An encoder rides on the end of a servo motor's shaft, and its case must be kept from turning while it follows the shaft's errors: 0.04 mm of run-out across and up to 0.5 mm of length error along. From the encoder's front face rearward, the case offers two opposite flats, 35 mm apart, each with a pair of M2.5 threads 7 mm apart at 13 mm; the housing offers two bosses at right angles to them, 8 mm wide along the radius, with faces at 6 mm and pairs of M3 threads 7 mm apart, 27.5 mm off the axis. A wall lies 3.5 mm ahead of the encoder, its case is 38 mm across beside the flats, its hub is 13 mm across, the surrounding bore is 70 mm, and the drive makes 2,000 motors a year at 3,000 rpm.

Thin sheet is stiff in its own plane and soft across it, which is the mix wanted here: firm against turning, yielding along the shaft. Hard 301 strip, 0.3 mm thick, is laser cut and folded, and springs back from these small movements.

A flat frame lies 1.7 mm ahead of the encoder, 1.5 mm off the wall, with a 24 mm opening round the hub. Two legs fold up along the case's flats. Two more, crosswise to them, fold up to the bosses and end in outward feet. The crosswise pairs let the frame flex between them in each direction.

Legs are 14 mm wide, which takes two screws side by side, so no leg can pivot. Bends have a 1.2 mm inside radius, four times the thickness. Stiffness is estimated at 11 N/mm along the shaft, so 0.5 mm loads the encoder with about 5.5 N; that is still to be tested.

The model, in build123d:

```python
"""Torque arm. A frame with two pairs of folded legs, crosswise: one holds the encoder, the other stands on the housing.

It gives 30 to 80 N/mm across the shaft and 11 N/mm along it, and holds 300 N m/rad against turning.
Heights run rearward from the frame's front face, which lies 2 mm ahead of the encoder's front face."""

from build123d import *

ENCODER_FLAT = 17.5
ARM_T = 0.3
ARM_BEND_R = 1.2
ARM_W = 14
ARM_BORE = 24
ARM_CASE_Z, ARM_LEG_AT, ARM_FOOT_Z, ARM_FOOT_AT = 15, 22, 8, 27.5
ARM_SCREW_GAP, ARM_END = 7, 4
CLEAR = {2.5: 2.9, 3: 3.4, 4: 4.5}
ARM_PAIR = (-ARM_SCREW_GAP / 2, ARM_SCREW_GAP / 2)


def outline(corners):
    """A polygon; a corner given as (x, y, radius) is rounded."""
    area = sum(a[0] * b[1] - b[0] * a[1] for a, b in zip(corners, corners[1:] + corners[:1]))
    with BuildSketch() as sketch:
        Polygon(*[corner[:2] for corner in (corners if area > 0 else corners[::-1])], align=None)
        for x, y, *radius in corners:
            if radius:
                fillet(sketch.vertices().sort_by_distance((x, y, 0))[0], radius[0])
    return sketch.sketch


ARM_ROOTS = (ENCODER_FLAT - ARM_BEND_R - 1, ARM_LEG_AT - ARM_BEND_R - 1)


def arm_frame():
    (x, y), half = ARM_ROOTS, ARM_W / 2
    side = [(x, -half), (x, half), (half, y), (-half, y)]
    with BuildSketch() as frame:
        add(outline(side + [(-u, -v) for u, v in side]))
        Circle(ARM_BORE / 2, mode=Mode.SUBTRACT)
    return frame.sketch


t, inner, outer = ARM_T, ARM_BEND_R, ARM_BEND_R + ARM_T
(x, y), top, toe = ARM_ROOTS, ARM_CASE_Z + ARM_END, ARM_FOOT_AT + ARM_END
case_leg = [(x, 0), (ENCODER_FLAT + t, 0, outer), (ENCODER_FLAT + t, top), (ENCODER_FLAT, top), (ENCODER_FLAT, t, inner), (x, t)]
foot_leg = [(y, 0), (ARM_LEG_AT + t, 0, outer), (ARM_LEG_AT + t, ARM_FOOT_Z, inner), (toe, ARM_FOOT_Z),
            (toe, ARM_FOOT_Z + t), (ARM_LEG_AT, ARM_FOOT_Z + t, outer), (ARM_LEG_AT, t, inner), (y, t)]
with BuildPart() as arm:
    extrude(arm_frame(), t)
    for plane, leg in ((Plane.XZ, case_leg), (Plane.YZ, foot_leg)):
        for side in (-1, 1):
            extrude(plane * outline([(side * u, *rest) for u, *rest in leg]), ARM_W / 2, both=True)
    with GridLocations(ARM_SCREW_GAP, 2 * ARM_FOOT_AT, 2, 2):
        Hole(CLEAR[3] / 2)
    with Locations(*[Location((0, across, ARM_CASE_Z), (0, 90, 0)) for across in ARM_PAIR]):
        Hole(CLEAR[2.5] / 2)

result = arm.part
```
